A linear module's carriage has to break the light of slotted sensors along the beam, and this part does it. It is screwed to the carriage's flat side by two M3 threads 30 mm apart; measured from them, that side ends 15 mm down, and each sensor's fork is open from 19.5 to 28.5 mm down and from 4.2 to 9.2 mm out. A limit sensor 302 mm from mid-stroke must go dark by 290 and stay dark to the hard stop at 315. The part touches nothing and carries no load, in a dry hall; 600 a year.

A light vane with two bends is a sheet part: 1 mm DC01 steel, laser cut, bent and zinc plated.

The blade's width comes from the limit sensor. At 28 mm, centred on the carriage, it darkens the sensor from 302 − 14 = 288 to 316 mm, so the signal holds right up to the hard stop.

Two 45 degree bends carry the blade 6.2 mm outward, to the middle of the 5 mm fork, with 2 mm free on each side. The sloping part ends above the fork's mouth. The tip hangs 26 mm below the screws, 6.5 mm into the fork and 2.5 short of its floor.

The foot is 44 × 14 mm and lies wholly above the bends, so a key reaches both screws straight on.

The model, in OpenSCAD:

```openscad
// Flag. Its back lies on y = 0, its screws on z = 0; the blade hangs in the sensors' forks.

$fn = 96;
eps = 0.01;

CLEARANCE_3 = 3.4;
SENSOR_W = 13.4;
FLAG_T = 1;
FLAG_R = 1;
FLAG_L = 44;
FLAG_H = 14;
FLAG_BEND = 45;
FLAG_W = 28;  // keeps a limit sensor dark up to the hard stop
FLAG_SCREW_XS = [-15, 15];
FLAG_Z = 97;
FLAG_KNEE_Z = 86;
FLAG_TIP_Z = 71;
FLAG_OFFSET = (SENSOR_W - FLAG_T) / 2;  // brings the blade to the middle of the forks
FLAG_DROP = FLAG_OFFSET / tan(FLAG_BEND);

knee = FLAG_KNEE_Z - FLAG_Z;
blade = FLAG_T / 2 + FLAG_OFFSET;
tip = FLAG_TIP_Z - FLAG_Z;

function arc(c, r, from, to, steps = 16) =
    [for (i = [0:steps]) let (a = from + (to - from) * i / steps) c + r * [cos(a), sin(a)]];

// A hole from the origin down along -z.
module drilled(d, depth) {
    translate([0, 0, -depth - eps])
        cylinder(d = d, h = depth + 2 * eps);
}

module plate() {
    translate([0, FLAG_T, 0])
        rotate([90, 0, 0])
            linear_extrude(FLAG_T)
                offset(r = 2)
                    square([FLAG_L - 4, FLAG_H - 4], center = true);
}

// The bent strip from the side: x is the distance from the back, y the height.
module strip_profile() {
    bend_r = FLAG_R + FLAG_T / 2;
    setback = bend_r * tan(FLAG_BEND / 2);
    upper = [FLAG_T / 2 + bend_r, knee + setback];
    lower = [blade - bend_r, knee - FLAG_DROP - setback];

    polygon(concat(
        [[FLAG_T, 0]],
        arc(upper, FLAG_R, 180, 180 + FLAG_BEND),
        arc(lower, FLAG_R + FLAG_T, FLAG_BEND, 0),
        [[blade + FLAG_T / 2, tip], [blade - FLAG_T / 2, tip]],
        arc(lower, FLAG_R, 0, FLAG_BEND),
        arc(upper, FLAG_R + FLAG_T, 180 + FLAG_BEND, 180),
        [[0, 0]]
    ));
}

module flag() {
    difference() {
        union() {
            plate();
            rotate([90, 0, 90])
                linear_extrude(FLAG_W, center = true)
                    strip_profile();
        }
        for (x = FLAG_SCREW_XS)
            translate([x, FLAG_T, 0])
                rotate([-90, 0, 0])
                    drilled(CLEARANCE_3, FLAG_T);
    }
}

flag();
```
